This is the right wall of the engine hood on a tracked machine, ten a year, lifted off with the hood for major service. Measured rearward from the edge of the front body section and up from the deck's lip, it runs to the hood's back sheet at 974 and to the sloping roof edge at 762; the lip below is 70 mm deep and takes M8 bolts at 92, 332 and 722, set 45 mm in from the outside. A door of 624 × 690 mm, centred at 442 along and 382 up, must lie flush in it, hang from its rear edge and close against a 6 mm steel frame that is welded to the wall's inside round the opening, and behind the door the engine room needs at least 150 cm² of open air passage, in rain and dust.

The wall is one 3 mm S235 sheet, laser-cut with all its openings and folded once. Ten a year call for no press tools, and the sheet welds easily to roof and back.

The fold turns the lower edge inward as a 67 mm sill. It rests on the deck's lip, stiffens the wall's foot and has 9 mm holes for the three M8 bolts, so no separate angle is needed.

The door's opening is 628 × 694 mm, which leaves a 2 mm gap all round. Strips of only about 32 mm remain above and below it, so the wall relies on the door's welded frame, the roof and the sill for stiffness there.

The air passage is an upright slot of 67 × 296 mm, or 198 cm², in the free field between door and back sheet. Window corners are rounded to 6 mm. The front edge stops 2 mm short of the front section, so the hood lifts without rubbing.

The part in CadQuery (millimetres):

```python
"""Right hood side.

x runs rearward from the machine's slew axis, y to the right from its middle, z up from the ground.
The front section's edge, from which the brief measures, is at x = 358, and the top of the deck's lip at z = 870.
"""

import cadquery as cq

CLEAR = {8: 9}
DECK_EDGE = 870
SKIRT_LIP = 70
BODY_HALF = 875
BODY_REAR = 1335
SKIN, SKIN_R = 3, 4
SIDE = BODY_HALF - SKIN
SILL = DECK_EDGE + SKIN
EAVE = 1632
SEAM = 2
RIGHT_SEAM = 360
HOOD_BOLTS = (450, 690, 1080)
DOOR, DOOR_SIZE = (800, 1252), (624, 690)
GRILLE, GRILLE_SIZE, AIR_SLOT = (895, 1448), (530, 296), (1195, 1262)
HOOD_REAR = BODY_REAR - SKIN


def window(width, height, x, z, r=6):
    """A cutter for a round-cornered opening in the side."""
    return cq.Workplane("XY", origin=(x, SIDE, z)).box(width, 4 * SKIN, height).edges("|Y").fillet(r)


# side and sill, bent from one sheet
lip = BODY_HALF - SKIRT_LIP
bend_y, bend_z = SIDE - SKIN_R, SILL + SKIN_R
side = (
    cq.Workplane("YZ", origin=(RIGHT_SEAM, 0, 0))
    .moveTo(lip, DECK_EDGE)
    .lineTo(bend_y, DECK_EDGE)
    .tangentArcPoint((BODY_HALF, bend_z), relative=False)
    .lineTo(BODY_HALF, EAVE)
    .lineTo(SIDE, EAVE)
    .lineTo(SIDE, bend_z)
    .tangentArcPoint((bend_y, SILL), relative=False)
    .lineTo(lip, SILL)
    .close()
    .extrude(HOOD_REAR - RIGHT_SEAM)
)

bolt_holes = (
    cq.Workplane("XY", origin=(0, 0, DECK_EDGE - 1))
    .pushPoints([(x, BODY_HALF - 45) for x in HOOD_BOLTS])
    .circle(CLEAR[8] / 2)
    .extrude(SKIN + 2)
)

door = window(DOOR_SIZE[0] + 2 * SEAM, DOOR_SIZE[1] + 2 * SEAM, *DOOR)
air_slot = window(AIR_SLOT[1] - AIR_SLOT[0], GRILLE_SIZE[1], sum(AIR_SLOT) / 2, GRILLE[1])

result = side.cut(bolt_holes).cut(door).cut(air_slot)
```
